This part steers the 2.96 mm push pin of a spray gun's valve and holds the pin's O-ring in place. Measured inward from the valve body's face, the hole is tapped M7 x 0.75 to 7.2 mm, then narrows at 8.5 mm to a 5.5 mm bore that ends at 11.8 mm, where the 2.8 x 1.5 mm O-ring lies under water at up to 265 bar. Outside, the trigger's face rests 20 mm from the body; the pin's head on it is 1.6 mm thick and moves 2.7 mm inward, while the tilting trigger also pushes the pin sideways. The yearly need is 20,000, for wet use.

A tilting trigger would cock a short pin in its bore, so length matters most here. Outside the body there are 20 - 1.6 - 2.7 = 15.7 mm free. I use 14 of them and keep 1.7 mm clear of the pin's head. With 9.8 mm inside the body, the 3 mm bore is 23.8 mm long, about eight pin diameters.

The inner end is a 5.46 mm nose that enters the 5.5 mm bore and stops 2 mm from its floor. That closes the O-ring's room with a little space beside the 1.5 mm cord. Water pushes the nose outward with about 16.7 mm² × 26.5 MPa = 440 N, which the short M7 thread holds easily.

Brass runs well against a steel pin. The part is turned from 8 mm hexagon bar, so the outer length is its own spanner grip. Thread and reamed bore are cut in one holding to keep the pin square to the valve.

The part in FreeCAD (millimetres):

```python
"""Pin guide. z runs inward from its outer end; the valve body's face lies at z = 14."""

import math

import FreeCAD as App
import Part
from FreeCAD import Vector

PIN_GUIDE_HEAD, PIN_GUIDE_L = 14, 23.8
HEXAGON = 8  # across flats
BORE = 3

# The turned stem, as (diameter, z) points
STEM = [(6, PIN_GUIDE_HEAD), (6, 15.6), (7, 15.6), (7, 19.2), (5.46, 20), (5.46, PIN_GUIDE_L)]

profile = [(0, PIN_GUIDE_HEAD), *STEM, (0, PIN_GUIDE_L), (0, PIN_GUIDE_HEAD)]
stem = Part.Face(Part.makePolygon([Vector(d / 2, 0, z) for d, z in profile])).revolve(
    Vector(0, 0, 0), Vector(0, 0, 1), 360
)

radius = HEXAGON / 2 / math.cos(math.pi / 6)
corners = [
    Vector(radius * math.cos(i * math.pi / 3), radius * math.sin(i * math.pi / 3), 0)
    for i in range(6)
]
head = Part.Face(Part.makePolygon([*corners, corners[0]])).extrude(Vector(0, 0, PIN_GUIDE_HEAD))

result = head.fuse(stem).cut(Part.makeCylinder(BORE / 2, PIN_GUIDE_L)).removeSplitter()
Part.show(result)
```
